This part closes the dry housing of a pool robot's drive motor and carries its electronics. It must stay tight at 4 m depth.

Datum: the mouth face of the round housing and its axis; positions are (across, up).
- The housing's bore is 66 mm, with a step of 68.8 mm in its first 3 mm for a 65 × 2 O-ring.
- Four 4.2 mm screws enter the housing at radius 41, at 45° to the axes.
- Two sealed sockets screw in from outside: M16 × 1.5 at (−12, 10) and M12 × 1.5 at (13, 10), each with 8 mm of thread under its flange.
- A round circuit board, 62 mm in diameter, sits 30 mm inside the mouth on three 3.5 mm screws at radius 25.5, at 90°, 215° and 325°. Plugs stand 16.5 mm high on the side facing the cover.

20,000 a year, in chlorinated water up to 35 °C.

At 4 m the water presses 39 kPa × 3,720 mm² = 145 N on the cover. That load pushes it onto its seat, so the four screws only locate it and hold it in air.

I mould it in PP-GF30, which stands chlorine and is stiff enough for a 4 mm plate. Lobes carry the screws outside the seal.

A 65.6 mm spigot enters the housing by 7 mm. In the 68.8 mm step it leaves 1.6 mm for the 2 mm cord, a squeeze of 20%. The seal works radially and doesn't depend on how hard the screws are tightened.

A 4 mm plate is too thin for the socket threads. Round bosses thicken it to 8 mm there, and the threads are tapped after moulding.

Three posts, 30 mm high and 7.3 mm across at the foot, hold the board. Behind its 16.5 mm plugs 13.5 mm remain for the leads, and 9.5 mm over the socket bosses. Board, sockets and cover can be wired on the bench and go in as one unit.

The part in CadQuery (millimetres):

```python
"""Drive cover. The housing's axis is y: its mouth face lies at y = -46, and the housing runs toward +y. Seen from outside, x is across to the right and z is up."""

import math
import cadquery as cq

DRAFT = 0.6
CLEAR, BOSS = 4.6, 8.6  # for the 4.2 thread-forming screw
SMALL_PILOT = 2.8
SMALL_BOSS = 7
HOUSING_MOUTH = -46
HOUSING_BORE = 33
COVER_SCREW_R = 41
BOARD_Y = -16
BOARD_SCREW_R = 25.5
BOARD_SCREW_ANGLES = (90, 215, 325)
CABLE_PORT_X = -12
LEAD_PORT_X = 13
PORT_Z = 10


def lean(length, angle=DRAFT):
    return length * math.tan(math.radians(angle))


def polar(r, angle):
    return r * math.cos(math.radians(angle)), r * math.sin(math.radians(angle))


def around(r, count, start=0):
    return [polar(r, start + k * 360 / count) for k in range(count)]


def bosses(points, start, end, d, draft=DRAFT):
    """Round bosses or core pins along y, d across at their start, narrowing by their draft."""
    length = abs(end - start)
    cone = cq.Solid.makeCone(d / 2, d / 2 - lean(length, draft), length, dir=cq.Vector(0, 0, start - end))
    return cq.Workplane("XZ", origin=(0, start, 0)).pushPoints(points).eachpoint(lambda loc: cone.moved(loc), True)


def lug_outline(y, inset=0):
    """A screw lug along +x, its sides tangent to a circle round the axis and to its round end."""
    root, tip = 14 - inset, BOSS / 2 + 1 - inset
    angle = math.degrees(math.acos((root - tip) / COVER_SCREW_R))
    (root_x, root_z), (tip_x, tip_z) = polar(root, angle), polar(tip, angle)
    return (
        cq.Workplane("XZ", origin=(0, y, 0))
        .moveTo(root_x, -root_z)
        .lineTo(COVER_SCREW_R + tip_x, -tip_z)
        .threePointArc((COVER_SCREW_R + tip, 0), (COVER_SCREW_R + tip_x, tip_z))
        .lineTo(root_x, root_z)
        .close()
        .val()
    )


COVER_SCREWS = around(COVER_SCREW_R, 4, 45)
BOARD_SCREWS = [polar(BOARD_SCREW_R, a) for a in BOARD_SCREW_ANGLES]
PORTS = [((CABLE_PORT_X, PORT_Z), 16), ((LEAD_PORT_X, PORT_Z), 12)]
COVER_T = 4


def make_drive_cover():
    back, spigot = HOUSING_MOUTH - COVER_T, HOUSING_BORE - 0.2
    cover = bosses([(0, 0)], HOUSING_MOUTH, back, 2 * (HOUSING_BORE + 4), 1)

    lug = cq.Workplane(obj=cq.Solid.makeLoft([lug_outline(HOUSING_MOUTH), lug_outline(back, lean(COVER_T, 1))], True))
    for angle in (45, 135, 225, 315):
        cover = cover.union(lug.rotate((0, 0, 0), (0, 1, 0), angle))

    ring = (
        cq.Workplane("XY")
        .polyline([
            (spigot - 2.2, HOUSING_MOUTH),
            (spigot, HOUSING_MOUTH),
            (spigot - 0.06, HOUSING_MOUTH + 6),
            (spigot - 0.6, HOUSING_MOUTH + 7),
            (spigot - 2, HOUSING_MOUTH + 7),
        ])
        .close()
        .revolve(360, (0, 0, 0), (0, 1, 0))
    )
    cover = cover.union(ring)

    for at, d in PORTS:
        cover = cover.union(bosses([at], HOUSING_MOUTH, back + 8, d + 6))
    cover = cover.union(bosses(BOARD_SCREWS, HOUSING_MOUTH, BOARD_Y, SMALL_BOSS + 0.3))

    cover = cover.cut(bosses(BOARD_SCREWS, BOARD_Y, HOUSING_MOUTH + 1, SMALL_PILOT, 0.55))
    for at, d in PORTS:  # M16 x 1.5 and M12 x 1.5
        cover = cover.cut(cq.Workplane("XZ", origin=(0, back + 8, 0)).center(*at).circle(d / 2).extrude(8))
    return cover.cut(bosses(COVER_SCREWS, HOUSING_MOUTH, back, CLEAR, -1))


result = make_drive_cover()
```
